- Seals an air window, 26 × 19 mm with 3 mm corners, at two places in a robot vacuum's removable bin.
- Place one: on the bin's outer face. As the bin slides in, a bead round the blower's port stops about 2.8 mm from that face. The bead is 1.2 mm wide and 1.6 mm high, and its inner edge lies 0.6 mm outside the window. The bin has about 0.3 mm of play to either side.
- Place two: on the filter cassette, which stands about 2.9 mm from the bin's inner wall. At least 5.3 mm of flat face surrounds the window.
- The bin is pushed in by hand against a light latch, so closing force must stay small.
- Dusty, sometimes damp air; opened daily.
- 600,000 a year.

The two gaps are almost equal, so one seal serves both. At 4 mm thick it is squeezed by 30% under the bead and 27% at the filter, enough to take up scatter without a hard push.

Self-adhesive closed-cell foam keeps air and damp out and can be cut from sheet on a steel-rule die.

The opening equals the window, so nothing hangs into the air stream. The frame is 4 mm wide, which makes it 34 × 27 mm outside and still fits the cassette's face. The bead lands between 0.6 and 1.8 mm from the inner edge. That leaves 2.2 mm outside it, but only 0.6 mm inside, and the 0.6 mm counts: if the bin sits to one side, the bead nears the opening on one flank. The bin's play takes 0.3 mm of it, which leaves 0.3 mm for error in sticking the seal on. A hand can miss by 0.5 mm, so the seal goes on over a plug set in the bin's window. Even at 0.5 mm the bead would overhang the opening by only 0.2 mm, and the other 1 mm of its width would still press on foam.

The part in build123d (millimetres):

```python
"""Outlet seal, drawn flat: x runs across the robot from its middle, y is the height above the floor, z the thickness from the glued face."""

from build123d import *

WALL = 2.0
ROLL_D = 40.0
ROLL_Z = ROLL_D / 2
DUCT_W = 50.0
DUCT_H = 16.0
PORT_Y = 59.6
DUCT_Z = ROLL_Z + WALL + DUCT_H / 2
BLOWER = (-63.0, 25.0)
BEAD_H = 1.6
PLENUM = (-86.0, -40.0, 8.0, PORT_Y - BEAD_H)
OUTLET = (-75.5, -49.5, 21.0, 40.0)  # window from filter to blower: x0, x1, z0, z1
SEAL_T, SEAL_W, DUCT_SEAL = 4.0, 4.0, 6.0  # this seal's thickness and the width of its frame; the third is the width of another seal


def facing_up(wire):
    face = Face(wire)
    return face if face.normal_at().Z > 0 else -face


def poly(points, r=0):
    face = facing_up(Wire.make_polygon([(*p, 0) for p in points]))
    return facing_up(face.fillet_2d(r, face.vertices()).outer_wire()) if r else face


def rect(x0, x1, y0, y1, r=0):
    (x0, x1), (y0, y1) = sorted((x0, x1)), sorted((y0, y1))
    return poly([(x0, y0), (x1, y0), (x1, y1), (x0, y1)], r)


def pad(at, length, width, r=0, angle=0):
    """A rectangle about a point."""
    return rect(-length / 2, length / 2, -width / 2, width / 2, r).moved(Location((*at, 0), angle))


def grown(outline, by):
    return facing_up(outline.outer_wire().offset_2d(by, kind=Kind.INTERSECTION))


def duct_outline(grow=0.0):
    return pad((0, DUCT_Z), DUCT_W + 2 * grow, DUCT_H + 2 * grow, 3 + grow)


def plenum_outline(inset=0.0):
    x0, x1, y0, y1 = PLENUM
    return rect(x0 + inset, x1 - inset, y0 + inset, y1 - inset, 5 - inset).moved(Location((-BLOWER[0], -BLOWER[1], 0)))


def outlet_outline(grow=0.0):
    x0, x1, z0, z1 = OUTLET
    return rect(x0 - grow, x1 + grow, z0 - grow, z1 + grow, 3 + grow)


def seal_outline(name):
    """Outside and inside of a foam seal."""
    inner = {"foot": plenum_outline(SEAL_W), "outlet": outlet_outline(), "inlet": duct_outline()}[name]
    return grown(inner, DUCT_SEAL if name == "inlet" else SEAL_W), inner


name = "outlet"
thick = SEAL_T

outer, inner = seal_outline(name)
with BuildPart() as seal:
    extrude(outer, thick, dir=(0, 0, 1))
    extrude(inner, thick, dir=(0, 0, 1), mode=Mode.SUBTRACT)

result = seal.part
```
